On the rear of a motor, a small gear must drive two counting wheels and carry a magnet for a sensor. The wheels have 31 and 33 teeth, module 0.3, 20° pressure angle; their axes lie 8.4 and 8.7 mm from the shaft. Their teeth run from 0.4 to 2.4 mm above the motor's rear face, which is the datum.

The shaft's end is 3.02 mm across and reaches 3.0 mm. It rises from a 5 mm shoulder level with the datum, inside an 8.8 mm opening in the motor's rear face. The magnet, 4 mm across and 1.5 thick, is magnetised across its diameter, and its top belongs at 4.8 mm. A steel ring, 6.0 bore, 7.5 outside and 3 long, goes round it with its lower edge at 2.8 mm.

Speed is up to 2,400 rpm, dry, with next to no load. The gear mustn't disturb the magnet's field. Plan for 20 a year.

The centre distances fix the tooth number: 2 × 8.4 / 0.3 − 31 = 25, and the second wheel gives the same. Twenty-five shares no factor with 31 or 33, so the wheels' pattern repeats only after 1,023 turns.

Brass C360 is non-magnetic, cuts cleanly at module 0.3 and can be pressed on the shaft. The blank is turned and the teeth are hobbed. The hub above them is 6.5 mm, under the 6.75 mm root, so the hob runs out freely. Each tooth is cut 0.04 mm thinner than nominal, for backlash.

The 3 mm bore grips the shaft with 0.02 mm of interference, and the hub stops on the shaft's shoulder, clear of the motor's face. At the top, a pocket of 4.1 mm, 1.5 deep, leaves room for glue round the magnet, since pressing could crack it. The neck is 6.04 mm, so the steel ring presses on and stops against the hub's shoulder at 2.8 mm.

CAD program (build123d, mm):

```python
"""Encoder pinion."""

import math
from functools import cache
from build123d import *

UP = (0, 0, 1)
DOWN = (0, 0, -1)
TIGHT = 0.02
GLUE_GAP = 0.1
STUB_D = 3
MODULE = 0.3
PINION_TEETH = 25
BACKLASH = 0.04
TEETH_Z, TEETH_W, PINION_HUB, WHEEL_HUB, GEAR_H, GEAR_PIN, MAGNET_D, MAGNET_H = 0.4, 2, 6.5, 8, 4.8, 2.5, 4, 1.5
SHIELD_BORE = 6
SHIELD_Z = 2.8
SENSOR_ROOM = 4.8
MAGNET_GRIP = 0.1
SENSOR_Z = 6.3
WHEEL_H = SENSOR_Z - 0.2  # height of the counting wheels; the pinion ends at GEAR_H


def at(point, out=UP):
    """A place on a face whose normal is out."""
    return Location(Plane(point, z_dir=out))


def boss(points, out, d, height):
    with Locations(*[at(p, out) for p in points]):
        Cylinder(d / 2, height, align=(Align.CENTER, Align.CENTER, Align.MIN))


def drill(points, out, d, depth):
    with Locations(*[at(p, out) for p in points]):
        Cylinder(d / 2, depth, align=(Align.CENTER, Align.CENTER, Align.MAX), mode=Mode.SUBTRACT)


def outline(points, plane=Plane.XY):
    with BuildSketch(plane) as sketch:
        with BuildLine():
            Polyline(*points, close=True)
        make_face()
    return sketch.sketch


def gear_outline(teeth):
    """Involute teeth of 20 degrees, the first on +x."""
    pitch, pressure = MODULE * teeth / 2, math.radians(20)
    base, root, tip = pitch * math.cos(pressure), pitch - 1.25 * MODULE, pitch + MODULE
    involute = lambda r: math.tan(a := math.acos(min(base / r, 1))) - a
    half = lambda r: (math.pi / 2 - BACKLASH / MODULE) / teeth + involute(pitch) - involute(r)
    flank = (root, pitch - 0.6 * MODULE, pitch, pitch + MODULE / 2, tip)
    tooth = [(r, -half(r)) for r in flank] + [(r, half(r)) for r in reversed(flank)]
    return outline([(r * math.cos(a + k * math.tau / teeth), r * math.sin(a + k * math.tau / teeth)) for k in range(teeth) for r, a in tooth], Plane.XY.offset(TEETH_Z))


def gear_blank(teeth):
    """Hub, shield's seat, height, bore, and the magnet's pocket: it is glued into the pinion and pressed into the wheels."""
    if teeth == PINION_TEETH:
        return PINION_HUB, SHIELD_BORE + 2 * TIGHT, GEAR_H, STUB_D, MAGNET_D + GLUE_GAP
    return WHEEL_HUB, SHIELD_BORE + MAGNET_GRIP, WHEEL_H, GEAR_PIN + 0.1, MAGNET_D - MAGNET_GRIP


@cache
def make_gear(teeth):
    hub, neck, high, bore, pocket = gear_blank(teeth)
    with BuildPart() as gear:
        boss([(0, 0, 0)], UP, hub, SHIELD_Z)
        boss([(0, 0, 0)], UP, neck, high)
        extrude(gear_outline(teeth), TEETH_W)
        drill([(0, 0, 0)], DOWN, bore, high)
        drill([(0, 0, GEAR_H)], UP, pocket, MAGNET_H)
        if high > GEAR_H:
            drill([(0, 0, high)], UP, SENSOR_ROOM, high - GEAR_H)
    return gear.part


result = make_gear(PINION_TEETH)
```
